Between the robot's body shell and its turning arm there is a gap with a drive in it. Please close it with a fixed cover.

x runs outward from the robot's middle, along the shoulder axis; y is fore and aft.
- The shell has a round opening, 155 across, centred 8 below the axis, from x = 122 outward. Level with the axis, its edge lies at about x = 126 behind and 134 in front.
- The drive is 70 across and ends at x = 188.
- It sits in a block whose outer face is at x = 138.4. The block is 10 thick and has 3.4 holes at y = ±42, level with the axis, reached from inside the body.
- Screws that hold the block have their heads in front and behind, at x = 133.4, 16 above and below the axis. A driver must reach them with the cover on.
- The arm's hood, 77 across, turns from x = 178 outward.

Only knocks load it. 60 a year, black.

The opening is wide and off centre, the drive narrow and on the axis, so the cover is a leaning cone. Its foot is 154 across, 0.5 inside the shell's edge all round. It tapers to an 86 collar that ends at x = 177, 1 mm before the turning hood and wide enough to hide the hood's edge. The bore is 72, for the 70 drive.

The wall is 2.4 at the foot and grows to about 3.3 at the narrow end, enough for knocks at this size. Two 9 mm posts inside run from the cone's narrow end to the block's face. Screws come through the block from behind into 2.3 holes, so none show.

The foot has two 8.5 holes in front and two behind, in line with the block's four screws, whose heads are 7.6 across. Screws and driver pass through them with the cover on. A notch 44 high on each side would be plainer, but it would have to run to x = 138.4, past the shell's edge, and leave a slot some 12 wide behind and 4 in front.

The holes reach past that edge too. So once the screws are tight, and before the shell goes on, a black self-adhesive disc of soft vinyl, 12 across and 0.2 thick, closes each hole. It leaves 0.3 to the shell and bends with the foot, which falls away by 2.8 across each upper hole; a plug with a flat head would stand out there and foul the shell in front. To reach the screws again, take the shell off and peel the discs away; new ones go on afterwards.

Posts, side holes and the lean would need a costly mould, and 60 a year don't pay for one. PA12 powder printing makes it whole; black paint finishes it.

CAD program (CadQuery, mm):

```python
"""Shoulder cone. Around the shoulder pitch axis, which is x."""

import math
import cadquery as cq


def sin(degrees):
    return math.sin(math.radians(degrees))


def cos(degrees):
    return math.cos(math.radians(degrees))


SHOULDER_X = 238
SHOULDER_OD = 70
SHOULDER_MOUNT_Z = 49.6  # from the module's output face to the step it is mounted by
WALL = 2.4  # large printed covers
CORE = 2.3
PITCH_FACE = 50  # shoulder pitch output from the shoulder's centre
BLOCK_X = SHOULDER_X - PITCH_FACE - SHOULDER_MOUNT_Z
BLOCK_SCREWS = [(-5, -16), (-5, 16)]  # x from the block's outer face, and z
CONE_POSTS = [(-42, 0), (42, 0)]
CONE = (77, 141, 8)  # radius of the shoulder cone's foot, x where it ends and the taper begins, and how far its centre lies below the axis
FAR = 500

radius, foot, low = CONE
mouth = SHOULDER_X - PITCH_FACE - 11


def body(wall):
    tilted = cq.Plane(origin=(foot - wall / 2, 0, -low), xDir=(0, 1, 0), normal=(cos(6), 0, sin(6)))
    rings = [
        cq.Workplane("YZ", origin=(124 - wall, 0, -low)).circle(radius - wall).val(),
        cq.Workplane(tilted).circle(radius - wall).val(),
        cq.Workplane("YZ", origin=(mouth - 5 - wall, 0, 0)).circle(45 - wall).val(),
    ]
    return cq.Workplane(obj=cq.Solid.makeLoft(rings, True))


def boss(d, a, b, spots=((0, 0),)):
    return cq.Workplane("YZ", origin=(a, 0, 0)).pushPoints(spots).circle(d / 2).extrude(b - a)


# let the block's screws and a driver through; a stuck-on disc closes each
screw_holes = (
    cq.Workplane("XZ")
    .pushPoints([(BLOCK_X + x, z) for x, z in BLOCK_SCREWS])
    .circle(8.5 / 2)
    .extrude(FAR, both=True)
)

cone = (
    body(0)
    .union(boss(86, mouth - 6, mouth))
    .cut(body(WALL))
    .union(boss(9, BLOCK_X, mouth - 8, CONE_POSTS))
    .cut(boss(SHOULDER_OD + 2, 0, FAR))
    .cut(boss(CORE, BLOCK_X, BLOCK_X + 9, CONE_POSTS))
    .cut(screw_holes)
)

result = cone
```
